When our tracked robot drives up to a stair, its nose can scrape the steps. We want a wear piece there, so that the scuffs do not reach the welded, gas-tight hull.

The nose is a flat aluminium sheet 424 mm wide between two side plates, leaning forward by 16 degrees. From its top edge it runs down 105 mm to the corner with the floor. That corner is bent with an outside radius of 15 mm, so the flat ends about 93 mm down. The welds round the flat are dressed flush. No hole may be made in the hull.

The piece may stand at most 2 mm proud of the flat. It sees salt water, hosing and sun, and the robot also works where methane can gather. We build 20 robots a year.

No holes are allowed, so the panel is bonded with an elastic adhesive and needs no features of its own. A plain rectangle of 1 mm 5052-H32 is enough. It resists salt and matches the hull's metal. With about 0.2 mm of coat on its two faces, it leaves 0.8 mm for the adhesive inside the 2 mm allowed. The laser cuts it without tooling, its edges are broken, and it is powder-coated.

It is 422 mm wide, which leaves 1 mm to each side plate for the coat and the weld's tolerance. The corners have a 2 mm radius.

At 102 mm high it covers the flat and also the start of the bend, where a step's edge can touch. Its lowest 9 mm therefore stand off the hull, by up to 2.7 mm at the edge. The adhesive must fill that wedge, or the edge can catch.

Coat and elastic adhesive alone would insulate the panel from the hull. The two would form a capacitor of about 2 nF, which holds 1 mJ at 1 kV, and 0.3 mJ can ignite methane. So a spot 20 mm wide in the middle of its back is masked from the coat. That spot is bonded to bare hull with electrically conductive adhesive, and the elastic adhesive all round it keeps salt water out. The bonded panel must then measure under 1 megohm to the hull, from a point scraped bare on its front, which is touched up with paint afterwards.

The model, in FreeCAD:

```python
"""Nose panel. A wear sheet on the face that meets the steps.

The origin is the middle of its back, 51 below the nose's top edge; y points up the nose and z away from the hull.
A spot 20 wide round the origin is masked from the powder coat, for the conductive adhesive that earths the panel.
"""

import FreeCAD as App
import Part
from FreeCAD import Vector

HULL_X = 212  # half the width between the side plates
NOSE_PANEL_T, NOSE_PANEL_H = 1, 102


def slab(width, length, radius, z0, z1):
    """A rectangle with round corners, from z0 to z1."""
    box = Part.makeBox(width, length, z1 - z0, Vector(-width / 2, -length / 2, z0))
    corners = [e for e in box.Edges if abs(e.Vertexes[0].Z - e.Vertexes[1].Z) > 1e-6]
    return box.makeFillet(radius, corners)


panel = slab(2 * HULL_X - 2, NOSE_PANEL_H, 2, 0, NOSE_PANEL_T)

result = panel
Part.show(result)
```
